The outlet pipe of a vacuum pump gets hot. A sheet-metal guard, 96 mm wide, is pushed over it from behind. The guard's top has to be open toward the machine to pass the pipe, and this part closes that gap afterwards.

Measure from the machine's rear panel, backward, and from the centre line.

- The gap runs from the panel to the edge of the guard's top, 75.5 mm back.
- The pipe stands upright, 80 mm back. It is about 53 mm across at this height. No gap round it may be wider than 12 mm, so that fingers stay out.
- Two ledges on the guard carry the part, 1.5 mm below the guard's top face. They have M4 threads at ±38 mm, 11 mm back.
- The top should be level, without a step.
- It must come off with a screwdriver.
- Volume: 1,000 a year.

The guard can only slide past the pipe if its top stays open on one side, so the last piece goes on from above. A flat plate does it: 96 x 74 mm, of 1.5 mm DC01. At that thickness it lies on the ledges and ends level with the guard's top.

Its rear edge is cut out 31 mm deep, by almost half of a 73 mm circle round the pipe. The guard's top has the rest of the circle. The gap to the pipe is (73 - 53) / 2 = 10 mm, which keeps the hot pipe from touching the sheet and is still too narrow for a finger.

The plate stops 0.5 mm short of the panel and 1 mm short of the guard's edge, so it drops in without force. Two 4.5 mm holes take the M4 screws.

It is laser-cut, tumbled to take off the sharp edges, and powder-coated.

CAD program (build123d, mm):

```python
"""Guard plate."""

from build123d import *

SKIN_T = 1.5
GUARD_X = 48
GUARD_HOLE_D = 73
GUARD_SPLIT_Y = -75
GUARD_PLATE_SCREW, GUARD_SEAM = (38, -11), 0.5
OUTLET_Y = -80
CLEAR = {3: 3.4, 4: 4.5, 5: 5.5, 6: 6.6, 8: 9, 10: 11, 12: 13.5, 16: 18}
X, Y, Z = Vector(1, 0, 0), Vector(0, 1, 0), Vector(0, 0, 1)
CUT = Mode.SUBTRACT
SIDES = (-1, 1)


def section_plane(axis, at):
    """The sketch plane square to an axis: (y, z) for x, (x, z) for y, (x, y) for z."""
    return {"x": Plane.YZ.offset(at), "y": Plane.XZ.offset(-at), "z": Plane.XY.offset(at)}[axis]


def push(sketch, axis, start, end, mode=Mode.ADD):
    """Extrudes a sketch along an axis."""
    way = {"x": X, "y": Y, "z": Z}[axis] * (end - start)
    add([Solid.extrude(section_plane(axis, start).from_local_coords(face), way) for face in sketch.faces()], mode=mode)


def circles(d, *places):
    with BuildSketch() as sketch, Locations(*(places or [(0, 0)])):
        Circle(d / 2)
    return sketch.sketch


def slab(xs, ys, zs, mode=Mode.ADD):
    with Locations((sum(xs) / 2, sum(ys) / 2, sum(zs) / 2)):
        Box(abs(xs[1] - xs[0]), abs(ys[1] - ys[0]), abs(zs[1] - zs[0]), mode=mode)


GUARD_PLATE_SCREWS = [(side * GUARD_PLATE_SCREW[0], GUARD_PLATE_SCREW[1]) for side in SIDES]

with BuildPart() as plate:
    slab((-GUARD_X, GUARD_X), (GUARD_SPLIT_Y + GUARD_SEAM, -GUARD_SEAM), (-SKIN_T, 0))
    push(circles(GUARD_HOLE_D, (0, OUTLET_Y)), "z", -SKIN_T, 0, CUT)
    push(circles(CLEAR[4], *GUARD_PLATE_SCREWS), "z", -SKIN_T, 0, CUT)

result = plate.part
```
